Our robot vacuum's dust bin lifts out through the top, and this piece covers the opening. It lies in a round recess of the glossy ABS shell, 124.7 mm across at the top and 1.7 mm deep. Measure from the recess's centre: x rearward, z up from its floor.

- Rear: the shell's skin overhangs a window 15 mm wide, from x = 58.3 to 65.7. The skin's underside is at z = 0.1.
- Sides: a slot goes down on each side, centred at x = 6, 13 mm long and 3.2 mm wide. Its outer wall is at y = 57.2 at the top and 57.1 at its lower edge, z = -10.7, where it is open.
- Front: a fingernail scoop at x = -65 reaches under the edge.

The bin's top lies at z = -0.1, and its seal pushes up with 5 N at x = 37. The owner opens the lid after every clean, with less than 10 N at the front. We need 100,000 a year.

The lid has to hold down a bin that pushes up near the rear, yet open with one finger at the front. So the rear gets a fixed tongue and the sides get snap hooks.

It is moulded in ABS to match the shell. The disc is 124 mm across and 1.6 mm thick, which leaves it 0.1 mm below the shell's top. The tongue is 14 mm wide and 1.2 mm thick, and reaches 2.3 mm past the rim under the skin. Of the 5 N it takes 5 x (37 - 7)/(62 - 7) = 2.7 N; the hooks share the rest.

Each hook is 8 mm wide and 1.4 mm thick at its root. Its 0.7 mm barb catches about 0.6 mm under the slot's wall. Bending that far strains the root by 1.5 x 1.4 x 0.6/11.4², about 1 %, which ABS stands repeatedly if the root is rounded. A sharp corner under the disc can double the strain to about 2 %, close to ABS's yield, and the hooks would crack in time. So the foot of each hook's outer face, the side that is stretched, has a radius of 0.5 mm. Beside an upright hook the slot's outer wall would be only 0.2 mm away, too near for this radius. Each hook therefore leans: its foot stands 0.5 mm further in than its face at the barb, and the radius ends over 0.2 mm short of the wall. The barb's upper face slopes at 45°, so a pull lets it go; I estimate 7 N at the front edge. Slides in the mould form the hooks' faces.

The part in CadQuery (millimetres):

```python
"""Top lid."""

import math
import cadquery as cq

WALL = 1.6
DRAFT = 1
RUN_OUT = 0.01  # a fillet runs out this far under the face that it blends into
TOP_H = 59
LID_R = 62
LID_H = TOP_H - 1.7
HOOK_AT = (7, 57)  # from the lid's middle, on both sides
HOOK_W = 8
HOOK_T = 1.2
HOOK_ROOT = 0.5  # the radius at the foot of a hook's outer face, which stands as far in to clear the slot's edge
HOOK_H = 46.5
BARB = 0.7
LID_TONGUE_W, LID_TONGUE_L, LID_TONGUE_T = 14, 2.3, 1.2  # at the rear, where it holds the bin down on its seal
SIDES = (-1, 1)


def slope(degrees):
    return math.tan(math.radians(degrees))


def turned(*profile):
    """A revolve about z through (radius, height) corners."""
    return cq.Workplane("XZ").polyline(profile).close().revolve(360, (0, 0), (0, 1))


def block(length, width, start, end, lean=DRAFT, x=0):
    """A block about x whose sides lean in from start toward end."""
    foot = width / 2
    tip = foot - abs(end - start) * slope(lean)
    return (
        cq.Workplane("YZ", origin=(x - length / 2, 0, 0))
        .polyline([(-foot, start), (foot, start), (tip, end), (-tip, end)])
        .close()
        .extrude(length)
    )


drop = HOOK_H - LID_H
lid = turned((0, 0), (LID_R, 0), (LID_R, WALL - 0.4), (LID_R - 0.4, WALL), (0, WALL))

hook = (
    cq.Workplane("XZ")
    .polyline([
        (-HOOK_ROOT - HOOK_T - 0.2, 0.1), (HOOK_ROOT, 0.1), (HOOK_ROOT, RUN_OUT), (-HOOK_ROOT, RUN_OUT),  # starts within the disc
        (0, drop + 0.15), (BARB, drop + 0.15 - BARB), (BARB, drop - 0.9),
        (-0.4, drop - 2.8), (0.1 - HOOK_T, drop - 2.8),  # the 45 degree ramps let go at 7 N under the lid's front
    ])
    .close()
    .extrude((HOOK_W + 1) / 2, both=True)
    .edges(cq.selectors.NearestToPointSelector((-HOOK_ROOT, 0, RUN_OUT)))
    .fillet(HOOK_ROOT)
    .intersect(block(8, HOOK_W, 0.1, drop - 3))
)
for side in SIDES:
    lid = lid.union(
        hook.rotate((0, 0, 0), (0, 0, 1), side * 90).translate((HOOK_AT[0], side * HOOK_AT[1], 0))
    )

tip = LID_R + LID_TONGUE_L
tongue = turned(
    (LID_R - 3.2, 0), (tip, 0), (tip - LID_TONGUE_T * slope(DRAFT), -LID_TONGUE_T), (LID_R - 1, -LID_TONGUE_T)
).intersect(block(LID_TONGUE_W, LID_TONGUE_W, 0, -LID_TONGUE_T, lean=2, x=LID_R))

result = lid.union(tongue)
```
